Behind a gantry's aluminium beam runs a sheet tray for the carriage's cable chain, and four arms hold it. With the beam's rear upper edge as datum, the tray's flat underside lies at z -7 and reaches from 33 to 123 mm behind the beam. The beam's rear face is plain down to z -120, and its wall is 10 mm thick. Tray, chain and leads weigh about 12 kg; assume that half of it can end up on one arm, 60 N at 78 mm from the beam. When the gantry runs into its end buffers, at 30 m/s² on average, the same 6 kg pushes with 180 N along the arm. Cutting dust settles here. 480 arms a year.

A plain angle does this: 4 mm S235, 40 mm wide, laser cut and folded once. One leg lies under the tray and reaches 113 mm back, 10 mm short of the tray's edge, so there is room for a weld. The other hangs 73 mm down the beam's rear face.

Two M6 screws, one above the other and 30 mm apart, go into the 10 mm wall. Being in line vertically, they take the tilting moment as a pair.

At the upper screw both loads add up to 60 x 78 + 180 x 26, about 9,400 N·mm. Beside the 6.6 mm hole the section modulus is 33.4 x 4² / 6 = 89 mm³, so the stress is 105 MPa, less than half the 235 MPa yield. The arms are welded to the tray and coated together with it.

The model, in build123d:

```python
"""Tray arm. y runs to the rear and z up; the beam's rear upper edge, the brief's datum, lies at y 252, z 950."""

import copy
import math
from functools import cache
from build123d import *

SKIN = 2
BEAM_MID = 142
BEAM_W = 220
X_TRAY_Y = (285, 375)
X_TRAY_Z = 943
CUT = Mode.SUBTRACT
WAYS = {"+X": (1, 0, 0), "-X": (-1, 0, 0), "+Y": (0, 1, 0), "-Y": (0, -1, 0), "+Z": (0, 0, 1), "-Z": (0, 0, -1)}
METRIC = {3: (0.5, 3.4, 5.5), 4: (0.7, 4.5, 7), 5: (0.8, 5.5, 8.5), 6: (1, 6.6, 10), 8: (1.25, 9, 13), 10: (1.5, 11, 16), 16: (2, 17, 24)}  # pitch, clearance hole, head
CLINCH = {4: (5.4, 7.9), 5: (6.4, 8.7)}  # self-clinching nuts: hole and collar


def both(half):
    return -half, half


def pull(sketch, axis, span, mode=Mode.ADD):
    """Extrudes a sketch along an axis. Its coordinates are (y, z) along X, (x, z) along Y and (x, y) along Z."""
    low, high = sorted(span)
    plane = {"X": Plane.YZ.offset(low), "Y": Plane.XZ.offset(-low), "Z": Plane.XY.offset(low)}[axis]
    extrude(plane * sketch, amount=high - low, dir=WAYS["+" + axis], mode=mode)


def outline(points):
    """A polygon; a third number rounds that corner."""
    with BuildSketch() as sketch:
        Polygon(*[p[:2] for p in points], align=None)
        for radius in sorted({p[2] for p in points if len(p) > 2}):
            fillet([v for v in sketch.vertices() if any(p[2:] == (radius,) and math.dist(p[:2], (v.X, v.Y)) < 1e-4 for p in points)], radius)
    return sketch.sketch


def prism(axis, span, points, mode=Mode.ADD):
    pull(outline(points), axis, span, mode)


def fold(axis, span, path, t=SKIN, radius=None):
    """Folded sheet that lies on the left of the path, with bend radii."""
    radius = radius or (t if t < 6 else 1.5 * t)
    ways = [(Vector(b) - Vector(a)).normalized() for a, b in zip(path, path[1:])]
    near, far = [], []
    for point, before, after in zip(path, ways[:1] + ways, ways + ways[-1:]):
        across = Vector(point) + Vector(-before.Y - after.Y, before.X + after.X) * (t / (1 + before.dot(after)))
        turn = before.cross(after).Z
        radii = ((), ()) if abs(turn) < 1e-9 else ((radius + t,), (radius,)) if turn > 0 else ((radius,), (radius + t,))
        near.append((*point, *radii[0]))
        far.append((across.X, across.Y, *radii[1]))
    prism(axis, span, near + far[::-1])


class Screws:
    """Like screws: where their heads bear, the way they point, and the thickness that they clamp."""

    def __init__(self, d, length, grip, way, seats, head="ISO4762"):
        self.d, self.length, self.grip, self.size = d, length, grip, (head, d, length)
        self.spots = [Location(Plane(seat, z_dir=-Vector(WAYS[way]))) for seat in seats]

    def __iter__(self):
        return iter(self.spots)

    def at(self, *places):
        moved = copy.copy(self)
        moved.spots = [place * spot for place in places for spot in self.spots]
        return moved

    def seen_from(self, place):
        return self.at(place.inverse())

    def __add__(self, other):
        joined = copy.copy(self)
        joined.spots = self.spots + other.spots
        return joined

    def bore(self, start, *steps):
        """Holes from a depth under the heads; each step is a diameter and the depth that it runs to."""
        depths = [start] + [end for _, end in steps]
        edge = [(d / 2, 0, -depth) for k, (d, _) in enumerate(steps) for depth in depths[k:k + 2]]
        drill = Solid.revolve(Face(Wire.make_polygon([(0, 0, -start), *edge, (0, 0, -depths[-1])])), 360, Axis.Z)
        with Locations(*self.spots):
            add(drill, mode=CUT)

    def clear(self):
        self.bore(0, (METRIC[self.d][1], self.grip))

    def counterbore(self, depth):
        self.bore(-depth, (METRIC[self.d][2] + 1, 0), (METRIC[self.d][1], self.grip))

    def tap(self, through=None):
        """Tapped through a wall, or blind with the core hole running on."""
        pitch = METRIC[self.d][0]
        end = self.grip + through if through else self.length + math.ceil(1.5 * pitch)
        core = [] if through else [(round(self.d - pitch + 0.01, 1), end + math.ceil(2 * pitch))]
        self.bore(self.grip, (self.d, end), *core)

    def clinch(self, t=SKIN):
        """Holes for self-clinching nuts."""
        self.bore(self.grip, (CLINCH[self.d][0], self.grip + t))

    def socket(self, spare=2):
        """The tapped holes of a bought unit."""
        self.bore(self.grip, (self.d, self.length + spare))

    def threads(self, spare=2):
        ends = [[tuple((spot * Pos(0, 0, -depth)).position) for depth in (self.grip, self.length + spare)] for spot in self.spots]
        return [thread(self.d, METRIC[self.d][0], *pair, male=False) for pair in ends]


def thread(d, pitch, start, end, male=True):
    return {"male": male, "d": d, "pitch": pitch, "from": list(start), "to": list(end)}


TRAY_ARM_SCREWS = Screws(6, 12, 4, "-Y", [(0, BEAM_MID + BEAM_W / 2 + 4, z) for z in (885, 915)])


@cache
def make_tray_arm():
    back = BEAM_MID + BEAM_W / 2
    with BuildPart() as arm:
        fold("X", both(20), [(X_TRAY_Y[1] - 10, X_TRAY_Z), (back, X_TRAY_Z), (back, 870)], 4)
        TRAY_ARM_SCREWS.clear()
    return arm.part


result = make_tray_arm()
```
